A heater carriage of about 90 kg is stopped at each end of its travel by two hydraulic shock absorbers. Design the piece that holds one absorber on the side of a frame beam.

The datum is the absorber's axis, which is horizontal and parallel to the beam. The beam is 60 mm square mild steel tube with 9 mm corner radii. Its side face is 17.5 mm from the axis and its top face 32 mm below the axis. The absorber has an M20 x 1.5 body, 100 mm long, and is set lengthwise and then locked by one thin nut. It absorbs up to 40 J in 12 mm, a mean force of 3.3 kN; allow twice that at the peak.

An arm of the carriage passes overhead, its underside 25 mm above the axis; a round post under it passes 41 mm from the beam's side. The frame is painted after welding. Four per machine makes 160 a year.

The force acts 32 mm above the beam, so this is a short cantilever welded to the beam's side. I use an S235 block, 35 mm wide, 110 mm high and 25 mm thick along the absorber.

The 35 mm width puts the axis at its middle, 17.5 mm from the beam. The block reaches 20 mm above the axis, which leaves 5 mm under the passing arm, and 90 mm below it. That covers the whole 42 mm flat of the beam's side for welding.

The flat begins 41 mm below the axis, so at a peak of 6.7 kN the moment there is 6,700 x 41 = 0.27 kNm. Over a 35 x 25 mm section that is 75 MPa, a third of yield.

The hole is tapped M20 x 1.5 right through, so the absorber is adjusted by turning it and needs only the one nut. The thread is masked for powder coating.

The model, in CadQuery:

```python
"""Absorber block, drawn with the absorber's axis along Z and with Y pointing up."""

import cadquery as cq

BUFFER_BLOCK = (35, 110, 25)

result = (
    cq.Workplane("XY", origin=(0, 0, -BUFFER_BLOCK[2]))
    .center(0, 20 - BUFFER_BLOCK[1] / 2)
    .rect(*BUFFER_BLOCK[:2])
    .extrude(BUFFER_BLOCK[2])
    .cut(
        cq.Workplane("XY", origin=(0, 0, -BUFFER_BLOCK[2]))
        .circle(20 / 2)
        .extrude(BUFFER_BLOCK[2])
    )
)
```
